This plate closes the far end of a ball screw axis and holds the screw's sliding bearing; 1,200 are needed a year. Take the screw's axis and the base's end face as datums. The bearing, 22 mm across and 7 wide, starts flush with that face. Behind it sit two disc springs, 20 mm across and 0.9 mm high each as fitted, inner edges together, pressing with about 410 N. They may not go flat, which takes another 0.4 mm. The screw's 7.6 mm tail reaches 9.8 mm out. The base offers two 4 mm dowels, 5 mm proud, 7.5 mm either side and 40 mm below the axis, and two M4 threads 14 mm either side and 36.5 mm below. Its underside, 46 mm below the axis, rests on a frame that the plate must not touch. The ball nut decides the bearing's true place, up to 0.1 mm sideways from nominal. A stall pushes outward with 680 N, either through the screw or through the carriage when it runs against the plate's inner face; in the second case the springs press as well.

Everything here hangs on one stepped bore, so I mill the plate from 10 mm 6061-T6 and cut the bore, dowel hole and slot from the inner face in one clamping.

The bearing's seat is 22.02 mm, a sliding fit, and 7.3 mm deep. Its shoulder stops the bearing after 0.3 mm, before the springs go flat. The springs' pocket is 20.2 mm wide and leaves a floor of only 1.2 mm. That is enough because the spring's outer rim presses right beside the pocket's wall.

One dowel has a close hole, the other a slot 4.1 mm wide. Over 15 mm of dowel spacing, that 0.1 mm lets the plate swing about 0.13 mm either way at the bearing, so the nut can line it up before the screws are tightened.

A stall is worst with the carriage against the plate, since the springs' 410 N then adds to the 680 N. With both taken at the axis, the section through the two counterbores sees 1,090 N x 36.5 mm / 400 mm³ = 99 MPa, and 6061-T6 yields at about 240 MPa. The lower edge sits 0.3 mm clear of the frame, and at full swing its lower corner still clears it by 0.2 mm.

The model, in FreeCAD:

```python
"""End plate."""

import math

import FreeCAD as App
import Part
from FreeCAD import Vector

AXIS = 46  # height of the screw
LEAD_IN = 0.3
CLEARANCE = {2.5: 2.9, 3: 3.4, 4: 4.5}
DRILL_ANGLE = 140
REAM_STOCK, REAM_RUNOUT = 0.2, 0.8
EASY = 0.02
SLOT_TRAVEL = 1  # the second dowel of a pair stands in a slot, so that their pitch needn't agree
END_SLOT_PLAY = 0.1  # lets the end plate swing about its first dowel until its bearing is in line with the nut
BASE_W = 40
PORT_V = 14
PORT_W = 9.5
DOWEL_D, DOWEL_L, DOWEL_V, DOWEL_W, DOWEL_IN = 4, 10, 7.5, 6, 5  # pressed into the base's ends
SCREW_BEARING = (8, 22, 7)  # 708A, good for 1450 N along its axis
SHAFT_HOLE = 9
SPRING_D = 20
SPRING_FITTED = 0.9
SPRING_POCKET_D, SPRING_STOP = SPRING_D + 0.2, 0.3  # an overload moves the far bearing so far, onto a shoulder, before the springs are flat
PLATE_T = 10
PLATE_LIFT = 0.3  # the base, not its plates, bears on the user's frame
M4_BORE_D, M4_BORE_DEPTH = 8, 4.5
END_H, END_R = 60, 2
PLATE_DOWEL_DEPTH = DOWEL_L - DOWEL_IN + 0.5
SEAT_D = SCREW_BEARING[1] + EASY
END_SEAT = SCREW_BEARING[2] + SPRING_STOP
SPRING_FLOOR = SCREW_BEARING[2] + 2 * SPRING_FITTED
PORTS = [(side * PORT_V, PORT_W - AXIS) for side in (-1, 1)]
DOWELS = [(side * DOWEL_V, DOWEL_W - AXIS) for side in (-1, 1)]
FLIP = App.Rotation(Vector(1, 0, 0), 180)


def turned(points):
    """A solid of revolution about z from (radius, z) corners."""
    corners = [Vector(r, 0, z) for r, z in points]
    profile = Part.Face(Part.makePolygon(corners + corners[:1]))
    return profile.revolve(Vector(0, 0, 0), Vector(0, 0, 1), 360)


def stepped_hole(*steps, lead=LEAD_IN, point=False):
    """The room of a hole down from z = 0: a lead-in, (diameter, depth) steps, and a drill's point."""
    mouth = steps[0][0] / 2
    outline, depth = [(0, 0), (mouth + lead, 0)], lead
    for d, bottom in steps:
        outline += [(d / 2, -depth), (d / 2, -bottom)]
        depth = bottom
    tip = steps[-1][0] / 2 / math.tan(math.radians(DRILL_ANGLE / 2)) if point else 0
    return turned([*outline, (0, -depth - tip)])


def dowel_hole(d, fit, depth):
    return stepped_hole((d + fit, depth), (d - REAM_STOCK, depth + REAM_RUNOUT), point=True)


def slot_outline(width, z):
    """A slot along x with round ends, at height z."""
    x, r = SLOT_TRAVEL / 2, width / 2
    return Part.Face(Part.Wire([
        Part.LineSegment(Vector(-x, -r, z), Vector(x, -r, z)).toShape(),
        Part.Arc(Vector(x, -r, z), Vector(x + r, 0, z), Vector(x, r, z)).toShape(),
        Part.LineSegment(Vector(x, r, z), Vector(-x, r, z)).toShape(),
        Part.Arc(Vector(-x, r, z), Vector(-x - r, 0, z), Vector(-x, -r, z)).toShape(),
    ]))


def dowel_slot(depth, play=EASY):
    """The room of a slot along x, down from z = 0, that guides a dowel by its two flanks."""
    mouth = slot_outline(DOWEL_D + play + 2 * LEAD_IN, -LEAD_IN).extrude(Vector(0, 0, 2 * LEAD_IN))
    mouth = mouth.makeChamfer(LEAD_IN, [e for e in mouth.Edges if e.CenterOfMass.z < -LEAD_IN / 2])
    slot = slot_outline(DOWEL_D + play, -LEAD_IN).extrude(Vector(0, 0, LEAD_IN - depth))
    return mouth.fuse(slot).removeSplitter()


def counterbore(through, depth=M4_BORE_DEPTH):
    return stepped_hole((M4_BORE_D, depth), (CLEARANCE[4], through), lead=0.2)


def plate_outline(width, bottom, top, radius):
    """An upright plate about the screw's axis, with round top corners."""
    x, low, high = width / 2, bottom - AXIS, top - AXIS
    cx, cy = x - radius, high - radius  # centre of the right corner
    m = radius * math.sqrt(0.5)
    return Part.Face(Part.Wire([
        Part.LineSegment(Vector(-x, low, 0), Vector(x, low, 0)).toShape(),
        Part.LineSegment(Vector(x, low, 0), Vector(x, cy, 0)).toShape(),
        Part.Arc(Vector(x, cy, 0), Vector(cx + m, cy + m, 0), Vector(cx, high, 0)).toShape(),
        Part.LineSegment(Vector(cx, high, 0), Vector(-cx, high, 0)).toShape(),
        Part.Arc(Vector(-cx, high, 0), Vector(-cx - m, cy + m, 0), Vector(-x, cy, 0)).toShape(),
        Part.LineSegment(Vector(-x, cy, 0), Vector(-x, low, 0)).toShape(),
    ]))


plate = plate_outline(BASE_W, PLATE_LIFT, END_H, END_R).extrude(Vector(0, 0, -PLATE_T))
plate = plate.cut(stepped_hole((SEAT_D, END_SEAT), (SHAFT_HOLE, PLATE_T)))
# the pocket's lead-in lifts the springs off the screw's tail
pocket = stepped_hole((SPRING_POCKET_D, SPRING_FLOOR - END_SEAT))
plate = plate.cut(pocket.translated(Vector(0, 0, -END_SEAT)))
plate = plate.cut(dowel_hole(DOWEL_D, EASY, PLATE_DOWEL_DEPTH).translated(Vector(*DOWELS[0], 0)))
plate = plate.cut(dowel_slot(PLATE_DOWEL_DEPTH, END_SLOT_PLAY).translated(Vector(*DOWELS[1], 0)))
for port in PORTS:
    place = App.Placement(Vector(*port, -PLATE_T), FLIP)
    plate = plate.cut(counterbore(PLATE_T).transformed(place.toMatrix()))

result = plate.removeSplitter()
Part.show(result)
```
